Design the plug that closes the lower end of a 63 mm air cylinder and stops its piston. Take the plug's outer shoulder as datum: a circlip bears on it at 65 mm diameter, and the fixture plate lies 5 mm further out. Inward, the housing has a 65 mm seat 2 mm deep, then the 63 mm bore, whose mouth narrows from 63.8 mm over the first 0.7 mm. A 3 mm air hole opens into the bore from 5.5 to 8.5 mm in and must stay open. The piston must stop 8 mm in and start again from rest with air on its whole face. An O-ring of 1.5 mm cord seals the bore at up to 1.0 MPa, with proof at 1.5 MPa. The yearly need is 2,000.

Everything here is round except one slot, so the cover is turned from 6061-T6 bar and anodised. A 64.8 × 2 mm flange carries the load to the circlip. The 62.9 mm spigot ends 5.5 mm in, level with the edge of the air hole. Its O-ring groove is 2 mm wide and squeezes the cord by a fifth.

A 29 mm hub reaches on to 8 mm and stops the piston. It is hollowed to 24 mm, which leaves a ring to land on, and a slot 3 mm wide and 0.6 mm deep lets air across it. A pad stands 1.5 mm proud outside, still 3.5 mm clear of the plate, and keeps the floor 5.5 mm thick over the hollow. As a simply supported disc, that floor sees 1.25 × 1.5 MPa × (32.5/5.5)² = 65 MPa in the proof test with air under the piston. Air above it, round the 20 mm rod, loads the floor more: 1.5 MPa × 2,803 mm² = 4,205 N lands on the ring, at a radius of about 13 mm. For the same disc that gives a moment of 0.118 × 4,205 = 496 N·mm per mm, and 6 × 496/5.5² = 98 MPa. 6061-T6 yields at about 240 MPa, so the floor holds.

The model, in CadQuery:

```python
"""Bottom cover 63, drawn upside down: Z = 0 is the outer shoulder, +Z points out to the fixture plate and -Z into the bore."""

import cadquery as cq

bore = 63
height = 77
# Covers
boss_d = 40
recess = 5
flange = 2
top_stop = 13  # hub of the rod cover, below the body's top
# Piston and rod
stroke = 35
piston_length = 15
rod_d = 20

OVERTRAVEL = 1  # within the stroke's tolerance of +1.4/0; the work stops the arm before the cover stops the piston
SEAT_STEP = 1  # the covers' seats are this much larger than the bore, a side
LEAD = 0.3
COVER_PLAY = 0.1
SEAT_PLAY = 0.2
CORD_GROOVE = 2
CORD_DEPTH = 1.2
COVER_LAND = 1
COVER_NECK = 0.5  # sets the O-ring past its mouth of the bore
CUP_SECTION = 2.5
HUB_WALL, PAD_HEIGHT, PAD_CHAMFER, STOP_RING = 2, 1.5, 0.5, 2.5
VENT_WIDTH, VENT_DEPTH = 3, 0.6  # across the hub, so that air reaches the whole face of a resting piston

seat_d = bore + 2 * SEAT_STEP
bottom_rim = flange + COVER_NECK + CORD_GROOVE + COVER_LAND
hub_d = rod_d + 2 * (CUP_SECTION + HUB_WALL)
travel = stroke + OVERTRAVEL
bottom_stop = height - top_stop - travel - piston_length
stop = bottom_stop - recess

flange_r, spigot_r = (seat_d - SEAT_PLAY) / 2, (bore - COVER_PLAY) / 2
groove_r = bore / 2 - CORD_DEPTH
groove_z = COVER_LAND - bottom_rim

# The boss, the flange, the spigot with its O-ring groove, and the hub
cover = (
    cq.Workplane("XZ")
    .polyline([
        (0, PAD_HEIGHT), (boss_d / 2, PAD_HEIGHT), (boss_d / 2, 0),
        (flange_r, 0), (flange_r, -flange), (spigot_r, -flange),
        (spigot_r, groove_z + CORD_GROOVE), (groove_r, groove_z + CORD_GROOVE),
        (groove_r, groove_z), (spigot_r, groove_z),
        (spigot_r, LEAD - bottom_rim), (spigot_r - LEAD, -bottom_rim),
        # The piston stops on the hub: the series has no cushioning.
        (hub_d / 2, -bottom_rim), (hub_d / 2, LEAD - stop), (hub_d / 2 - LEAD, -stop),
        (0, -stop),
    ])
    .close()
    .revolve(360, (0, 0, 0), (0, 1, 0))
    .faces(">Z").edges().chamfer(PAD_CHAMFER)
)

# Hollow of the hub, which leaves the stop ring
hollow = (
    cq.Workplane("XY", origin=(0, 0, -stop))
    .circle(hub_d / 2 - STOP_RING)
    .extrude(stop + PAD_HEIGHT - bottom_rim)
)
vent = (
    cq.Workplane("XY", origin=(0, 0, -stop))
    .rect(VENT_WIDTH, bore)
    .extrude(VENT_DEPTH)
)

result = cover.cut(hollow).cut(vent)
```
